- Seals a compass capsule (a metal cup with a clear window) and passes a push into it unpierced.
- Datum: centre of the cup's underside, z up.
- Cup: radius 20.5, corner 2.6, 10.4 mm high; small rivet heads below, one at the centre and two at x = −15.6, y = ±2.1.
- Window: skirt of radius 21.7 from z = 6.4 up; rim top at z = 11.15, between radii 21.1 and 21.7. A tongue, 4 mm wide, reaches down to z = 2.4 at −x and sets the index.
- Housing: bore of radius 23.5 up to a shoulder at z = 2.3, then 22.65, narrowing to 22.4 at z = 9.5. At −x a slot 5.3 to 5.4 mm wide.
- Below: a support ring of 18.4 mm radius at z = −3.
- At x = −6 a 3.2 mm button pushes up 1.2 mm against a pin head of equal width; 22 kPa of suction must not do the same.
- Water 1 m deep, −45 to +70 °C. 100,000 a year.

Silicone stays soft at −45 °C, and a compression mould gives the thin walls and a lip that strips off the core.

The wall is 1 mm thick round the window's skirt. The housing leaves 0.74 to 0.86 mm there, so it squeezes the rubber by 14 to 26 % and makes the seal without a clamp. A lip folds over the window's rim and holds it down. Lower down, the wall is thicker and grips the cup by 0.2 mm. Its step stands 0.2 mm proud of the housing's shoulder, so the support ring presses it tight.

The index must not drift. The window's tongue sits in a socket 0.2 mm too narrow for it, and a key 5.6 mm wide is pressed into the housing's slot.

The floor is 3 mm thick, with pockets for the rivet heads. At x = −6 it thins to a diaphragm, 7 mm across and 1.2 mm thick: soft enough for the button, and stiff enough, by estimate, against suction.

CAD program (CadQuery, mm):

```python
"""Boot."""

import cadquery as cq

DRAFT = 1.5
ROOT_R = 0.5
FIT = 0.1
WALL_R = 26
SEAT_R = 23.5
SEAT_Z = 10.5
SLOT_W = 5.4
BEZEL_Z = 15
BEZEL_DEPTH = 2.7
NECK_TOP = BEZEL_Z + BEZEL_DEPTH
BOOT_Z, BOOT_FLOOR, BOOT_R, BOOT_WALL, BOOT_TOP_R, BOOT_LIP, BOOT_KEY, SQUEEZE = 5.2, 3, 22.6, 1, 22.2, 0.6, 2, 0.2
CUP_R = 20.5
CUP_T = 0.6
CUP_H = 10.4
CUP_CORNER = 2
WINDOW_RIM = 0.7
LIP_R = 21.1
SKIRT_H = 4
TONGUE_W = 4
TONGUE_L = 4
CUP_Z = BOOT_Z + BOOT_FLOOR
LIFT_X = -6
DIAPHRAGM_R, DIAPHRAGM_T = 3.5, 1.2  # too stiff for suction to lift the pin as the button does
RIVET_X = -15.6
RIVET_Y = 2.1
RIVET_D = 1.2
RIVETS = [(RIVET_X, -RIVET_Y), (RIVET_X, RIVET_Y)]


def turned(profile):
    """A body of revolution from (radius, height) corners."""
    return cq.Workplane("XZ").polyline(profile).close().revolve(360, (0, 0, 0), (0, 1, 0))


def cup_body(inset=0):
    """All that lies within the cup's outside, less an inset."""
    body = cq.Workplane("XY").circle(CUP_R - inset).extrude(CUP_H)
    return body.faces("<Z").edges().fillet(CUP_CORNER + CUP_T - inset)


def window_tongue(inner, outer, width):
    """A piece of a ring, on the -x side."""
    return (
        cq.Sketch()
        .circle(outer)
        .circle(inner, mode="s")
        .push([(-WALL_R / 2, 0)])
        .rect(WALL_R, width, mode="i")
        .reset()
    )


# The housing squeezes the boot's wall onto the cup and the window's skirt, and its lip holds the window down
seat, seal, lip, inside = SEAT_Z + SQUEEZE - CUP_Z, NECK_TOP - 0.5 - CUP_Z, CUP_H + WINDOW_RIM - FIT, BOOT_R - BOOT_WALL
boot = turned([(0, -BOOT_FLOOR), (CUP_R, -BOOT_FLOOR), (SEAT_R, 0), (SEAT_R, seat), (BOOT_R, seat), (BOOT_R, seal), (BOOT_TOP_R, seal + 1),
               (BOOT_TOP_R, lip + BOOT_LIP), (LIP_R, lip + BOOT_LIP), (LIP_R, lip), (inside, lip), (inside, CUP_H / 2), (0, CUP_H / 2)])
boot = boot.cut(cup_body(SQUEEZE))

# A tight socket for the window's tongue and a tight key in the housing's slot keep the index in place
socket_depth = CUP_H / 2 - (CUP_H - SKIRT_H - TONGUE_L - 0.4)
socket = (
    cq.Workplane("XY", origin=(0, 0, CUP_H / 2))
    .placeSketch(window_tongue(CUP_R - CUP_T, inside, TONGUE_W - SQUEEZE))
    .extrude(-socket_depth, taper=DRAFT)
)
key = cq.Workplane("XY").center(-SEAT_R, 0).rect(2 * BOOT_KEY, SLOT_W + SQUEEZE).extrude(seat)
boot = boot.cut(socket).union(key)

# Room for the rivet heads, and the diaphragm under the pin's head
pocket_plane = cq.Workplane("XY", origin=(0, 0, DIAPHRAGM_T - BOOT_FLOOR))
center_room = pocket_plane.circle(1.7).extrude(BOOT_FLOOR)
rivet_room = pocket_plane.pushPoints(RIVETS).circle(RIVET_D).extrude(BOOT_FLOOR)
diaphragm = (
    pocket_plane.pushPoints([(LIFT_X, 0)])
    .circle(DIAPHRAGM_R)
    .extrude(BOOT_FLOOR)
    .faces("<Z")
    .edges()
    .fillet(ROOT_R)
)
boot = boot.cut(center_room).cut(rivet_room).cut(diaphragm)

result = boot
```
